Please design the upper half of the gear case that drives a floor robot's right side brush. Datum: brush axis and the joint with the lower half; positions are (inboard, forward) in mm.

- Motor, 24.4 mm across, on top: (37, 29), face 7.5 above the joint, 8 mm spigot, two M2.5 holes 16 apart, square to the line to the first gear.
- Gear pins, 2 × 12: (26.3, 20.3) and (15.8, 5.7). Gears reach 5.5 above the joint.
- Acetal brush gear: 2.6 mm spigot up to 7.2, thrust shoulder at 5.7.
- Gear radii: 11.3, 14.8 and 12.5, motor side first.
- Lower half: 4 mm hollow dowels, 2 high, at (1.5, 20) and (22.7, −13.2), with pilots for 2.2 mm screws; 2.1 mm seats for the pins' free ends.
- Chassis bosses for 2.2 mm screws, ending 2 below the joint, under the lower half's 2 mm ears: (−12.4, −12.4), (44.7, 43.4), (40.8, 5.1).

A jam puts 0.15 N m on the brush. Dust and damp surround it. Yearly need: 300,000.

Every interface lies along the shafts, so the case is a shallow cup that a plain two-plate injection mould can release without slides.

PA6 suits it because the acetal spigot runs directly in the case, in a 2.7 mm hole, and two steel pins are pressed in. Each pin has only 1.85 mm of grip, so the lower half must support its other end. A jam loads the second pin with at most (12.5 + 4.2) / cos 20° = 18 N.

The outline follows the three gears and the motor with 1.5 mm walls and leaves about 0.7 mm or more round the teeth. Small bosses rise 1.8 mm above the roof and close the holes of pins and spigot against dust.

The dowels enter 4.1 mm seats, 2.2 mm deep, so the halves align without adjustment. Two screws on side bosses close the case. Three ears, 2 mm thick, take the chassis screws.

The part in FreeCAD (millimetres):

```python
"""Right brush case, where it sits in the robot.

The origin is the robot's middle, on the floor; +x is inboard, -y forward and +z up.
The brush axis is at (-121, -91) and the joint at z = 27.5. Levels count down from the motor's face, at z = 35.
The case is drawn for the left side, with its brush at x = +121, and mirrored at the end.
"""

import FreeCAD as App
import Part
from FreeCAD import Vector
from math import acos, atan2, cos, degrees, dist, radians, sin, tan

SIDES = (1, -1)  # left, right
DRAFT = 1  # degrees
WALL = 2
PIN_TIGHT = 0.025
SMALL_CLEAR = 2.5
PLATE_TOP = 22.5
FIRST, SECOND = (0.5, 11, 44), (0.6, 12, 48)  # module, pinion, wheel
SIDE_STAGES = [FIRST, SECOND, (0.8, 12, 30)]  # 40 : 1
CASE_FLOOR = 1.5
CASE_SPLIT = 7.5
CASE_DEPTH = 12.5
GEAR_LOW = 2
SIDE_CAN = (24.4, 18.5)
GEAR_PIN = 2
MOTOR_SCREW_R = 8
REGISTER, REGISTER_HIGH, REGISTER_BOSS = 4, 2, 5.8  # hollow dowels round two screws locate each cover on its case
BRUSH = (121, -91)
SIDE_BOX_TOP = PLATE_TOP + CASE_DEPTH
UP = Vector(0, 0, 1)


def polar(r, angle, about=(0, 0)):
    return about[0] + r * cos(radians(angle)), about[1] + r * sin(radians(angle))


def bearing_of(a, b):
    """The direction from a to b, in degrees."""
    return degrees(atan2(b[1] - a[1], b[0] - a[0]))


def elbow(a, to_a, b, to_b, hand):
    """The point that lies to_a from a and to_b from b."""
    span = dist(a, b)
    return polar(to_a, bearing_of(a, b) + hand * degrees(acos((to_a ** 2 + span ** 2 - to_b ** 2) / (2 * to_a * span))), a)


def belt(circles, z):
    """The edges of the outline that a belt would take round circles (x, y, r), listed anticlockwise."""
    following = circles[1:] + circles[:1]
    normal = [bearing_of(a, b) - degrees(acos((a[2] - b[2]) / dist(a[:2], b[:2]))) for a, b in zip(circles, following)]
    edges = []
    for k, (here, after) in enumerate(zip(circles, following)):
        start, wrap = normal[k - 1] % 360, (normal[k] - normal[k - 1]) % 360
        edges.append(Part.makeCircle(here[2], Vector(here[0], here[1], z), UP, start, start + wrap))
        edges.append(Part.LineSegment(Vector(*polar(here[2], normal[k], here), z),
                                      Vector(*polar(after[2], normal[k], after), z)).toShape())
    return edges


def slot(a, b, width, start, end):
    outline = belt([(*a, width / 2), (*b, width / 2)], start)
    return Part.Face(Part.Wire(outline)).extrude(Vector(0, 0, end - start))


def narrowing(start, end):
    return (end - start) * tan(radians(DRAFT))


def drafted_belt(circles, start, end):
    """The belt's outline, carried up from start to end. It narrows on the way by the draft."""
    low = belt(circles, start)
    high = belt([(x, y, r - narrowing(start, end)) for x, y, r in circles], end)
    faces = [Part.Face(Part.Wire(low)), Part.Face(Part.Wire(high))]
    for a, b in zip(low, high):
        a1, a2 = a.valueAt(a.FirstParameter), a.valueAt(a.LastParameter)
        b1, b2 = b.valueAt(b.FirstParameter), b.valueAt(b.LastParameter)
        if isinstance(a.Curve, Part.Circle):
            wrap = degrees(a.LastParameter - a.FirstParameter)
            faces.append(Part.LineSegment(a1, b1).toShape().revolve(a.Curve.Center, UP, wrap))
        else:
            faces.append(Part.Face(Part.makePolygon([a1, a2, b2, b1, a1])))
    solid = Part.Solid(Part.Shell(faces))
    if solid.Volume < 0:
        solid.reverse()
    return solid


def drafted_discs(d, spots, start, end):
    return [Part.makeCone(d / 2, d / 2 - narrowing(start, end), end - start, Vector(x, y, start), UP) for x, y in spots]


def bore(d, spots, start, end):
    return [Part.makeCylinder(d / 2, abs(end - start), Vector(x, y, min(start, end)), UP) for x, y in spots]


def join(body, features):
    return body.multiFuse(features).removeSplitter()


def centres(stage):
    return stage[0] * (stage[1] + stage[2]) / 2


def train(motor, output, last_angle, stages, hand):
    """The four shafts of a train, from the motor to the output."""
    second = polar(centres(stages[2]), last_angle, output)
    return [motor, elbow(motor, centres(stages[0]), second, centres(stages[1]), hand), second, output]


SIDE_TRAIN = train((84, -120), BRUSH, 200, SIDE_STAGES, -1)
SIDE_CASE_SCREWS = [polar(17.6, 45, BRUSH), polar(16.3, -118, SIDE_TRAIN[0]), polar(21, 133.5, SIDE_TRAIN[1])]
SIDE_LID_SCREWS = [polar(20.2, angle, SIDE_TRAIN[2]) for angle in (-45, 110)]  # close the module before it is fitted


def motor_screws(shafts):
    return [polar(MOTOR_SCREW_R, bearing_of(*shafts[:2]) + side * 90, shafts[0]) for side in SIDES]


def register_seats(spots, face, way):
    return bore(REGISTER + 0.1, spots, face, face + way * (REGISTER_HIGH + 0.2))


def side_body(inset, start, end):
    motor, first, second, output = SIDE_TRAIN
    body = drafted_belt([(*motor, 13.2 - inset), (*second, 17.2 - inset)], start, end)
    return join(body, [drafted_belt([(*second, 17 - inset), (*output, 14.8 - inset)], start, end)]
                + drafted_discs(2 * (14 - inset), [first], start, end))


def side_ears(start, end):
    return [slot(spot, polar(3, bearing_of(spot, shaft), spot), 5.6, start, end)
            for spot, shaft in zip(SIDE_CASE_SCREWS, (BRUSH, *SIDE_TRAIN[:2]))]


SIDE_LID_SEAT = CASE_SPLIT - 3.6  # the level of the closing screws' heads


def make_left_side_case():
    z = lambda level: SIDE_BOX_TOP - level
    case = side_body(0, z(CASE_SPLIT), z(0))
    case = join(case, side_ears(z(CASE_SPLIT), z(CASE_SPLIT - WALL)))
    case = join(case, drafted_discs(REGISTER_BOSS + 0.4, SIDE_LID_SCREWS, z(CASE_SPLIT), z(SIDE_LID_SEAT)))

    # end the holes of gear and pins
    can_r = (SIDE_CAN[0] + 0.2) / 2
    can = Part.makeCone(can_r, can_r + narrowing(z(0), z(-1.8)), 1.8, Vector(*SIDE_TRAIN[0], z(0)), UP)
    case = join(case, [boss.cut(can) for boss in drafted_discs(5.6, [BRUSH, *SIDE_TRAIN[1:3]], z(0), z(-1.8))])

    case = case.cut(side_body(1.5, z(CASE_SPLIT), z(CASE_FLOOR))).removeSplitter()
    case = join(case, bore(4.6, SIDE_TRAIN[1:3], z(CASE_FLOOR), z(GEAR_LOW - 0.15)))

    holes = (bore(8.1, SIDE_TRAIN[:1], z(0), z(CASE_FLOOR)) + bore(2.8, motor_screws(SIDE_TRAIN), z(0), z(CASE_FLOOR))
             + bore(GEAR_PIN - PIN_TIGHT, SIDE_TRAIN[1:3], z(0), z(GEAR_LOW)) + bore(2.7, [BRUSH], z(-0.5), z(CASE_FLOOR))
             + bore(SMALL_CLEAR, SIDE_CASE_SCREWS, z(CASE_SPLIT), z(CASE_SPLIT - WALL))
             + bore(SMALL_CLEAR, SIDE_LID_SCREWS, z(CASE_SPLIT), z(SIDE_LID_SEAT))
             + register_seats(SIDE_LID_SCREWS, z(CASE_SPLIT), 1))
    for hole in holes:
        case = case.cut(hole)
    return case.removeSplitter()


result = make_left_side_case().mirror(Vector(0, 0, 0), Vector(1, 0, 0))
Part.show(result)
```
